Folded for the truck, the two arms on each side of the drone lie one above the other against the side beam. Design what holds them there. Datum: the beam's flat outer face, at its lower edge; the face is 65 mm high.

The arms swing in level from outside. Their centres come to rest 52 mm out from the face, at heights of 38 and 120 mm. Each sits in a C-shaped rubber liner, 37 mm long and 58 mm round at the back. Beyond the arm's centre its flanks open to 61 mm at 12 mm further out, and they need backing so that the liner's lips grip. The beam has two 5.5 mm through holes at height 42.5 mm, 8 mm either side of the middle. A whip aerial on an M5 stud hangs underneath, 14 mm out from the face.

At 3 g a 6.5 kg arm weighs 191 N. Its weight sits about 700 mm from its fold and the seat only 286 mm, so it presses about 470 N into its seat. Wet, outdoors. 6,000 a year.

Two seats, a bolted back and an aerial mount in one piece, 6,000 times a year, point to a moulding. I use PA6-GF30 for stiffness.

The shape is an open box, 38 mm wide, 156 mm high and 64 mm deep, with its back on the beam. Both seats open outward, the way the arms come in, so the mould pulls in that same direction and needs no slides. A web between the two hollows ties the side walls together.

Each liner lies across the edges of both side walls, about 2.4 mm thick at the bottom of the seat. The liner ends just short of their outer faces there, and bears on 2.1 mm of each. Spread over 58 mm, 470 N presses on the rubber with 1.9 MPa. The walls carry on past the arm's centre to the full 64 mm and flare with the liner's flanks, so they back its lips.

The back is 3.5 mm thick where the two M5 bolts clamp it. The aerial's hole runs across the pull, so it is drilled through the lower end wall afterwards.

CAD program (CadQuery, mm):

```python
"""Arm cradle."""

import cadquery as cq

SIDES = (-1, 1)
TUBE_D = 50
BEAM_BOLT_Z = 42.5
CRADLE_BOLT = 8
CRADLE_W, CRADLE_DEPTH, CRADLE_SEATS, CRADLE_REACH, LINER_T = 38, 64, (38, 120), 52, 4
AERIAL_AT = 14


def oblong(u0, u1, v0, v1, r, z=0):
    profile = cq.Sketch().rect(u1 - u0, v1 - v0).vertices().fillet(r)
    return cq.Workplane("XY", origin=((u0 + u1) / 2, (v0 + v1) / 2, z)).placeSketch(profile)


def pocket(mouth, depth, draft, r=1.2):
    """A drafted hollow along z, rounded at its floor."""
    return mouth.extrude(-depth, taper=draft).faces("<Z").edges().fillet(r)


def cradle_moulding():
    """Lies with its back on z = 0; y runs up from the side beam's lower edge."""
    w = CRADLE_W / 2
    cradle = oblong(-w, w, 0, 156, 4).extrude(CRADLE_DEPTH, taper=0.6)
    for low, high in ((3.4, 77.5), (80.5, 152.6)):
        mouth = oblong(2.2 - w, w - 2.2, low - 0.6, high + 0.6, 2.5, CRADLE_DEPTH)
        cradle = cradle.cut(pocket(mouth, CRADLE_DEPTH - 3.5, 0.6))
    r = TUBE_D / 2 + LINER_T
    for y in CRADLE_SEATS:
        seat = cq.Workplane("YZ").center(y, CRADLE_REACH).circle(r).extrude(w, both=True)
        entry = (
            cq.Workplane("YZ")
            .polyline([
                (y - r + 0.1, CRADLE_REACH - 2),
                (y + r - 0.1, CRADLE_REACH - 2),
                (y + r + 1.5, CRADLE_DEPTH),
                (y - r - 1.5, CRADLE_DEPTH),
            ])
            .close()
            .extrude(w, both=True)
        )
        cradle = cradle.cut(seat).cut(entry)
    bolts = (
        cq.Workplane("XY")
        .pushPoints([(s * CRADLE_BOLT, BEAM_BOLT_Z) for s in SIDES])
        .circle(5.5 / 2)
        .extrude(4)
    )
    return cradle.cut(bolts)


def make_arm_cradle():
    aerial_hole = cq.Workplane("XZ", origin=(0, 0, AERIAL_AT)).circle(5.5 / 2).extrude(-5)
    return cradle_moulding().cut(aerial_hole)


result = make_arm_cradle()
```
